The lamp of a bench microscope is a 3 W LED on a 20 mm star board. We need the part that holds it at its height and takes away its heat. The datum is the top of the steel base plate, on the optical axis.

- The star's underside lies 32 mm above the plate, square to the axis. Its notches take M3 screws 9.5 mm either side of the axis.
- The plate has holes for M3 screws from below, 5 mm either side of the axis. It may take up part of the heat.
- Air enters through 5 mm holes in the plate, centred 22 mm from the axis, and must not be blocked. A circuit board begins 21 mm behind the axis.
- Rooms reach 40 °C, and there is no fan.
- We need 2,000 a year.

Heat has two ways out here, into the air and down into the plate, so the part is a finned post. It is turned from 6061-T6 bar, which conducts well and needs no tooling at 2,000 a year, and then anodised.

The post is 32 mm high, as the LED asks, and 32 mm across, which leaves the air holes open: their edges begin 19.5 mm from the axis.

Four grooves, 3 mm wide and 7 mm deep, raise the side area from 3,200 to about 7,100 mm². The 18 mm core that remains still carries the heat easily: 3 W x 0.032 m / (167 W/mK x 0.000254 m²) = 2.3 K from top to bottom.

The top 10 mm stay solid. The LED's screws stand 9.5 mm from the axis, outside the core's 9 mm radius, and their holes are nearly 8 mm deep, so a higher groove would cut into them. The plate's screws, at 5 mm, go up into the core.

The part in FreeCAD (millimetres):

```python
"""Heat sink. Z is the optical axis, and the top of the base plate lies at z = 8."""

import FreeCAD as App
import Part
from FreeCAD import Vector

UP = Vector(0, 0, 1)
DOWN = Vector(0, 0, -1)
COARSE = {1.6: 0.35, 2: 0.4, 2.5: 0.45, 3: 0.5, 4: 0.7}  # metric thread pitches
FLOOR = 8
SINK_H = 32
SINK_D = 32
CORE_D = 18
GAP = 3


def tapped(d, depth, along, points):
    """Tapped holes going from their mouths along a direction, each with a core drilled deeper."""
    core, extra = d - COARSE[d], 2 * COARSE[d]
    holes = []
    for p in points:
        thread = Part.makeCylinder(d / 2, depth, p, along)
        drill = Part.makeCylinder(core / 2, extra, p + along * depth, along)
        tip = Part.makeCone(core / 2, 0, 0.3 * core, p + along * (depth + extra), along)
        holes.append(thread.multiFuse([drill, tip]))
    return holes


SINK_FOOT = tapped(3, 7, UP, [Vector(x, 0, FLOOR) for x in (-5, 5)])
SINK_LED = tapped(3, 6, DOWN, [Vector(x, 0, FLOOR + SINK_H) for x in (-9.5, 9.5)])

sink = Part.makeCylinder(SINK_D / 2, SINK_H, Vector(0, 0, FLOOR))

# grooves between the fins
for z in (4, 9, 14, 19):
    base = Vector(0, 0, FLOOR + z)
    groove = Part.makeCylinder(SINK_D / 2 + 1, GAP, base).cut(Part.makeCylinder(CORE_D / 2, GAP, base))
    sink = sink.cut(groove)

for hole in SINK_FOOT + SINK_LED:
    sink = sink.cut(hole)

result = sink.removeSplitter()
Part.show(result)
```
